This shaft carries a servo motor's rotor at 3000 rpm, with 15 Nm peak torque and 470 N of belt and pulley load at the middle of its output end; 1,500 are needed a year. With the mounting face as zero and rearward positive, the output end is 19 j6 and reaches nominally 40 mm ahead of that face, with a 6 × 6 × 30 key, and a pulley on it must clear a pilot that ends at −3; a 22 mm seal runs from −1.5 to 5.5, a 25 mm bearing sits from 12 to 27 and must be held both ways, rotor parts bored 25 mm fill 76.5 to 209.5, and a 17 mm bearing sits from 231 to 243. An encoder hub, bored 9.52 mm and drawn up by an M4 centre screw, starts at 252 and stops against the shaft's end at 269.

C45 bar is turned, and then all seats are ground between centres in one holding, because bearings, rotor and encoder must run true to each other. Turning and grinding alone would leave the seal's seat too soft: the lip rubs on it at 3.5 m/s and would wear a groove in plain C45, then leak. So before grinding, the seat is induction hardened from −1.5 to 5.5, to at least 45 HRC and deep enough to leave 0.3 mm once ground. This band ends more than 3 mm from the keyway and 5 mm from the circlip groove, so their sharp corners stay unhardened.

The diameters fall from a 31 mm middle toward both ends, so each part slides on from its own end. The middle's two shoulders, at 27 and 76.5 mm, locate the front bearing and the rotor. A circlip groove, 23.9 mm across and ending at 12 mm, holds the bearing the other way.

The 22 mm seal seat ends at −3.2, so a pulley against it clears the pilot by 0.2 mm and has 36.6 mm of the 19 mm end to sit on. Bending at that seat's inner end is 470 N × 27.9 mm / 1045 mm³ = 12.5 MPa, which is low for C45.

The rotor's seat is 25.04 mm for a shrink fit. Behind it the shaft drops to 21 mm, whose end locates the rear bearing. The encoder stub is 9.50 mm. The output end has a 3.5 mm deep keyway and an M6 thread for drawing pulleys on.

The part in FreeCAD (millimetres):

```python
"""Shaft."""

import math

import FreeCAD as App
import Part
from FreeCAD import Vector

FRONT_L = 56
HOUSING_L = 174
REAR_AT = FRONT_L + HOUSING_L
LEAD_IN = 0.5
PILOT_H = 3
OUTPUT_D, OUTPUT_L = 19, 39.8
SHOULDER_AT = -PILOT_H - 0.2  # a pulley is drawn against it, clear of the pilot and the seal
KEYWAY_W, KEYWAY_L, KEYWAY_DEPTH, KEYWAY_AT = 5.98, 30.7, 3.5, -20.5
END_TAP = (6, 18, 22)  # thread, its depth, the drill's depth
CENTRES = (8, 5.5)  # mouths of the two 60 degree centre holes
TAP_DRILL = {3: 2.5, 4: 3.3, 5: 4.2, 6: 5}
SEAL = (22, 35, 7)  # DIN 3760: shaft, outside, width; its seat is induction hardened to at least 45 HRC from -1.5 to 5.5, then ground
FRONT_BEARING, FRONT_BEARING_AT = (25, 52, 15, 33.6), 12  # 6205: bore, outside, width, inner ring
KEEPER_AT = FRONT_BEARING_AT + FRONT_BEARING[2]
REAR_BEARING, REAR_BEARING_AT = (17, 40, 12, 24.4), 1  # 6203
STACK_L, STACK_AT = 120, 83
END_GAP, MAGNET_RING_T = 0.5, 6
ROTOR_CORE_L, ROTOR_CORE_AT = STACK_L + 2 * END_GAP, STACK_AT - END_GAP
ROTOR_AT, ROTOR_L = ROTOR_CORE_AT - MAGNET_RING_T, ROTOR_CORE_L + 2 * MAGNET_RING_T
SHOULDER_D, ROTOR_SEAT_D, ROTOR_PRESS, NECK_D, JOURNAL_PRESS = 31, 25, 0.04, 21, 0.01
JOURNAL_AT = 8
CLIP = (23.9, 1.2, 1.3)  # DIN 471 groove for 25: its diameter, ring, its width
STUB_D, STUB_PLAY, STUB_FROM, STUB_TO, STUB_TAP = 9.52, 0.02, 244, 269, (4, 11, 14)


def tan(degrees):
    return math.tan(math.radians(degrees))


def revolved(points):
    """A half section of (radius, z) points, revolved about Z."""
    corners = [Vector(r, 0, z) for r, z in points]
    face = Part.Face(Part.makePolygon(corners + corners[:1]))
    return face.revolve(Vector(0, 0, 0), Vector(0, 0, 1), 360)


def ring(bore, outside, length):
    """A ring from z = 0."""
    a, b = bore / 2, outside / 2
    return revolved([(a, 0), (b, 0), (b, length), (a, length)])


def blind_hole(d, depth, thread, thread_depth, tip=140):
    """A drilled hole from z = 0 downward, ending in the drill's point, with its thread."""
    return revolved([(0, 0), (0, -depth - d / 2 / tan(tip / 2)), (d / 2, -depth), (d / 2, -thread_depth),
                     (thread / 2, -thread_depth), (thread / 2, 0)])


def tapped(thread, thread_depth, depth):
    return blind_hole(TAP_DRILL[thread], depth, thread, thread_depth)


def shaft_line():
    """The shaft's outside as (radius, station), from the output end, with a lead-in at each seat."""
    c, r_out, r_seal, r_neck = LEAD_IN, OUTPUT_D / 2, SEAL[0] / 2, NECK_D / 2
    r_front, r_rear = (FRONT_BEARING[0] + JOURNAL_PRESS) / 2, (REAR_BEARING[0] + JOURNAL_PRESS) / 2
    r_seat, r_stub, r_shoulder = (ROTOR_SEAT_D + ROTOR_PRESS) / 2, (STUB_D - STUB_PLAY) / 2, SHOULDER_D / 2
    seat_end, rear = ROTOR_AT + ROTOR_L + 2, REAR_AT + REAR_BEARING_AT
    return [(r_out - c, -OUTPUT_L), (r_out, c - OUTPUT_L), (r_out, SHOULDER_AT), (r_seal - c, SHOULDER_AT), (r_seal, SHOULDER_AT + 2 * c), (r_seal, JOURNAL_AT),
            (r_front - c, JOURNAL_AT), (r_front, JOURNAL_AT + c), (r_front, KEEPER_AT), (r_shoulder, KEEPER_AT), (r_shoulder, ROTOR_AT),
            (r_seat, ROTOR_AT), (r_seat, seat_end - 3 * c), (r_seat - c, seat_end), (r_neck, seat_end), (r_neck, rear), (r_rear, rear),
            (r_rear, STUB_FROM - 2 * c), (r_rear - c, STUB_FROM), (r_stub, STUB_FROM), (r_stub, STUB_TO - c), (r_stub - c, STUB_TO)]


def keyway():
    """The round-ended keyway, from its floor outward past the shaft's surface."""
    x, r, h = OUTPUT_D / 2 - KEYWAY_DEPTH, KEYWAY_W / 2, (KEYWAY_L - KEYWAY_W) / 2
    low, high = KEYWAY_AT - h, KEYWAY_AT + h
    outline = Part.Wire([
        Part.LineSegment(Vector(x, -r, low), Vector(x, -r, high)).toShape(),
        Part.Arc(Vector(x, -r, high), Vector(x, 0, high + r), Vector(x, r, high)).toShape(),
        Part.LineSegment(Vector(x, r, high), Vector(x, r, low)).toShape(),
        Part.Arc(Vector(x, r, low), Vector(x, 0, low - r), Vector(x, -r, low)).toShape(),
    ])
    return Part.Face(outline).extrude(Vector(KEYWAY_DEPTH + 1, 0, 0))


front, rear = (d / 2 for d in CENTRES)
shaft = revolved([(0, front / tan(30) - OUTPUT_L), (front, -OUTPUT_L), *shaft_line(), (rear, STUB_TO), (0, STUB_TO - rear / tan(30))])
shaft = shaft.cut(ring(CLIP[0], SHOULDER_D, CLIP[2]).translated(Vector(0, 0, FRONT_BEARING_AT - CLIP[2])))
shaft = shaft.cut(keyway())
end_hole = tapped(*END_TAP).rotated(Vector(0, 0, 0), Vector(1, 0, 0), 180)
shaft = shaft.cut(end_hole.translated(Vector(0, 0, -OUTPUT_L)))
shaft = shaft.cut(tapped(*STUB_TAP).translated(Vector(0, 0, STUB_TO)))

result = shaft
Part.show(result)
```
